Over each axle of a small delivery van, one cross member takes the upper ends of both spring and damper units and passes their push into the frame. It rests on two rails, 50 mm wide and centred 250 from the van's middle; the brackets for the units hang from its underside, centred at 340 in front and 420 at the rear, and are up to 54 wide across the van. In full bump each rear unit pushes up with 14 kN and each front one with 18 kN. Cables run 70 mm above the rails, road spray reaches everything, and 600 members a year should serve both axles.

The rear position governs. Its bracket lies 420 - 275 = 145 mm outside the rail, so 14 kN bends the member by 2.03 kN m. In front, 18 kN acts over only 65 mm, which gives 1.17 kN m.

A 60 x 60 x 5 box tube in S355 has a section modulus of about 16.8 cm³ with its rounded corners. The rear stress is then 120 MPa, which leaves room for damper forces and fatigue at the welds. The tube's 60 mm height stays under the cables, and its flat underside takes both rails and brackets.

The length is 900: the rear brackets end at 447 from the middle, and the tube at 450. I use the same length in front, although less would do, so that there is one piece to saw. Both ends are cut square, and it is coated with the frame.

The part in CadQuery (millimetres):

```python
"""Damper tower, along z from one end, with y up: the van's middle is at z = 450."""

import cadquery as cq

TOWER, TOWER_LENGTH = (60, 60, 5, 10), 900

w, h, wall, corner = TOWER

outer = cq.Workplane("XY").rect(w, h).extrude(TOWER_LENGTH).edges("|Z").fillet(corner)
bore = (
    cq.Workplane("XY")
    .rect(w - 2 * wall, h - 2 * wall)
    .extrude(TOWER_LENGTH)
    .edges("|Z")
    .fillet(corner - wall)
)

result = outer.cut(bore)
```
